This part is the fixed core of a small outrunner motor: it bolts to the arm and holds the stator and both bearings. Heights are in mm from the arm's top.

- Arm: four M3 screws from below on a 19 mm circle, reaching 3.5 mm up.
- Bearings: two, 5 × 11 × 5, occupying heights 1 to 6 and 13.2 to 18.2. The sleeve between their inner rings is 6.8 across.
- Stator: bore 13.06, solid ring out to 16.4, from 6.2 to 18.2. Its windings hang down to 4.3.
- Rotor: its ring, 31.2 inside, comes down to 4.8.
- Wires: three, 2.2 thick and 6.8 wide together, leave close above the arm.

The rotor pulls up with 32 N and the stator reacts with up to 0.55 N m, at 15,500 rpm. The bearings must stay aligned and tight when the motor is hot. Four motors on each of 500 aircraft make 2,000 a year.

Both bearings have to share one axis, so the base is a turned part: a tube on a round foot, in 7075-T6 for strength in thin walls, anodised.

The tube is 13 mm outside, which leaves 0.03 mm a side for bonding the stator. The bearing seats are 10.99 mm, a light press fit, and leave a 1 mm wall. Since aluminium grows more than steel when hot, retaining compound backs up the press. Between the seats the bore narrows to 9.6 mm, giving each bearing a shoulder and clearing the sleeve.

A 14.6 mm step ends at 6.2 mm and carries the stator under its solid ring. The foot is 26 mm across and 4 mm thick, enough for the screws' 3.5 mm, and stays below the windings.

Four milled notches, 7.6 mm wide, lie between the screw holes. They lighten the foot, and the three wires leave side by side through one of them.

CAD program (build123d, mm):

```python
"""Motor base."""

from math import cos, radians
from build123d import *

SIDES = (1, -1)
MOTOR_PCD = 19  # standard 19 mm motor pattern, 4 x M3
FOOT_D, FOOT_T, FOOT_NOTCH, FOOT_CORE, FOOT_BEVEL = 26, 4, 7.6, 16, 1
TUBE_D, TUBE_BORE, SEAT_D, EDGE = 13, 9.6, 14.6, 0.3
BEARING_D = 11
BEARING_W = 5
LOW_BEARING = 1
BEARING_SEAT = BEARING_D - 0.01  # a light press fit
STATOR_H = 12
STATOR_Z = 6.2
TUBE_TOP = STATOR_Z + STATOR_H


def square(pitch, x=0):
    return [(x + i * pitch / 2, j * pitch / 2) for i in (-1, 1) for j in SIDES]


MOTOR_SCREWS = square(MOTOR_PCD * cos(radians(45)))


def turned(profile):
    """A half section of (radius, height) points, to revolve about z."""
    with BuildSketch(Plane.XZ, mode=Mode.PRIVATE) as section:
        Polygon(*profile, align=None)
    return section.sketch


seat, tube, low, high = BEARING_SEAT / 2, TUBE_D / 2, LOW_BEARING + BEARING_W, TUBE_TOP - BEARING_W
with BuildPart() as base:
    revolve(turned([(seat + EDGE, 0), (FOOT_D / 2, 0), (FOOT_D / 2, FOOT_T - FOOT_BEVEL), (FOOT_D / 2 - FOOT_BEVEL, FOOT_T), (SEAT_D / 2, FOOT_T),
                    (SEAT_D / 2, STATOR_Z), (tube, STATOR_Z), (tube, TUBE_TOP - EDGE), (tube - EDGE, TUBE_TOP), (seat + EDGE, TUBE_TOP),
                    (seat, TUBE_TOP - EDGE), (seat, high), (TUBE_BORE / 2, high), (TUBE_BORE / 2, low), (seat, low), (seat, EDGE)]), Axis.Z)
    with BuildSketch():
        with PolarLocations(FOOT_CORE / 2 + FOOT_NOTCH, 4):
            SlotOverall(2 * FOOT_NOTCH, FOOT_NOTCH)
    extrude(amount=FOOT_T, mode=Mode.SUBTRACT)
    with Locations(*MOTOR_SCREWS):
        Hole(1.5)

result = base.part
```
